A bar sweeps rows of crates across a roller table. Its main member is a round tube, 40 mm across and 1,534 mm long, with a plate on each end. Low or tilted crates could slip under it. Give it something that closes half of that gap.

All heights are from the tube's axis. The roller tops lie 75 mm below. Transfer belts can rise to 70 mm below. The stop for the rows' ends lies on the bar's way, with its top 53 mm below. On the way back the bar runs upside down, with a mesh roof 112 mm from the axis. Rows are up to 1,200 mm long, their middle lies 110 mm to one side of the bar's, and the smallest crate is 300 mm wide. The drive can push with 730 N steadily and with 1,310 N at its peak, at worst all on one crate. Each machine has two bars, which makes 80 pieces a year. The hall is damp.

Below the tube there are 55 mm of air down to the rollers. A flat strip welded along the tube's underside halves that: it reaches from the tube's skin, 20 mm below the axis, to 48 mm. The lower edge then runs 27 mm above the rollers and 22 mm above raised belts. It passes only 5 mm above the row stop, so the strip must not be made deeper. On the return it is 64 mm from the roof.

The strip is laser-cut from 4 mm S235, with 4 mm corners, and zinc-plated with the bar. If one 300 mm crate takes the full 1,310 N at the lower edge, the moment at the weld is 1,310 × 28 = 37 N m. Over 300 mm of strip that is 46 N/mm², so no fold or rib is needed.

It is 1,474 mm long and stops 30 mm short of each tube end. That still covers a 1,200 mm row, with 27 mm to spare at its nearer end.

CAD program (OpenSCAD, mm):

```openscad
// Pusher blade.

$fn = 96;

WALL_T = 4;
WALL_IN = 825;
WALL_FLANGE = 52;
BAR_D = 40;
BAR_CHEEK = 8;
BAR_BLADE = 48;
BAR_HALF = WALL_IN + WALL_T - WALL_FLANGE - 2 - BAR_CHEEK;  // the bars swing out between the walls' flanges

BLADE_L = 2 * BAR_HALF - 60;
BLADE_T = 4;
BLADE_R = 4;

module panel(u, v, radius) {
    offset(r = radius)
        offset(delta = -radius)
            translate([u[0], v[0]])
                square([u[1] - u[0], v[1] - v[0]]);
}

module pusher_blade() {
    rotate([90, 0, 0])
        linear_extrude(height = BLADE_T, center = true)
            panel([-BLADE_L / 2, BLADE_L / 2], [-BAR_BLADE, -BAR_D / 2], BLADE_R);
}

pusher_blade();
```
